Background: the feed motor of a ball launcher sits in a round plastic cup, close to where the balls roll. The cup's open end needs a lid that keeps dust and fingers off the motor's terminals.

Requirements, measured from the cup's mouth:
- The mouth's bore is 25.85 mm, narrowing by 0.6° a side inward; the cup is 28.95 mm across outside.
- The motor's tags end 7.1 mm inside the mouth.
- Two leads of 1.3 mm leave through a slot in the cup's wall. It is about 7 mm wide, open at the mouth and 11.7 mm deep. The lid must leave them room.
- A clear cover passes 3 mm outside the mouth.
- It goes in and comes out by hand, without tools, and stays put under light vibration.
- 4,000 a year.

A lid that must hold by itself in a slightly tapered bore, and come out by hand, is best made soft. I mould it in natural rubber, so the grip comes from the material and not from a snap.

A disc 1.6 mm thick and 28.8 mm across covers the mouth and ends just inside the cup's outer edge. It stays well under the 3 mm available. Behind it a hollow skirt reaches 4 mm in. That stops 3.1 mm short of the motor's tags and leaves over 7 mm of the slot's depth for the leads.

The skirt carries one ring, about 0.25 mm a side larger than the bore. Because the skirt is hollow, with a wall of about 1.5 mm, it gives inward as the ring passes. Its end is 0.5 mm a side smaller than the mouth and leads the plug in.

The model, in build123d:

```python
"""Cap plug."""

import math
from build123d import *

RIB_DRAFT = 0.6
DECK_Z = 21.5
DECK_T = 2
FEED_MOTOR_D = 24.4
CUP_END = 64


def tan(angle):
    return math.tan(math.radians(angle))


def bent(corners, closed=False):
    """A wire of straights and arcs through corners (point, radius)."""
    points, runs = [Vector(p) for p, _ in corners], []
    for i, (p, (_, r)) in enumerate(zip(points, corners)):
        if r <= 0 or not closed and i in (0, len(points) - 1):
            runs.append((p, [], p))
            continue
        a, b = (points[i - 1] - p).normalized(), (points[(i + 1) % len(points)] - p).normalized()
        half = math.radians(a.get_angle(b)) / 2
        start, end = p + a * (r / math.tan(half)), p + b * (r / math.tan(half))
        runs.append((start, [Edge.make_three_point_arc(start, p + (a + b).normalized() * (r / math.sin(half) - r), end)], end))
    edges = []
    for (_, arc, leave), (enter, _, _) in zip(runs, runs[1:] + runs[:closed]):
        edges += arc + ([Edge.make_line(leave, enter)] if (enter - leave).length > 1e-4 else [])
    return Wire(edges)


def turned(profile, plane=Plane.XY, mode=Mode.ADD):
    """A revolve of corners (radius, z) or (radius, z, fillet) about the plane's normal."""
    section = Face(bent([((c[0], 0, c[1]), c[2] if len(c) > 2 else 0) for c in profile], closed=True))
    return revolve(plane * section, Axis(plane.origin, plane.z_dir), mode=mode)


DECK_TOP = DECK_Z + DECK_T
CUP_BORE = FEED_MOTOR_D + 0.6

with BuildPart() as p:
    r = CUP_BORE / 2 + (CUP_END - DECK_TOP) * tan(RIB_DRAFT)  # its soft ring is 0.25 proud of the cup's mouth
    turned([(0, 0), (r - 1.8, 0), (r - 1.9, -4), (r - 0.5, -4), (r + 0.25, -2.4), (r + 0.25, -2), (r - 0.1, -1.6), (r - 0.1, 0), (r + 1.5, 0), (r + 1.5, 1.6, 0.6), (0, 1.6)])

result = p.part
```
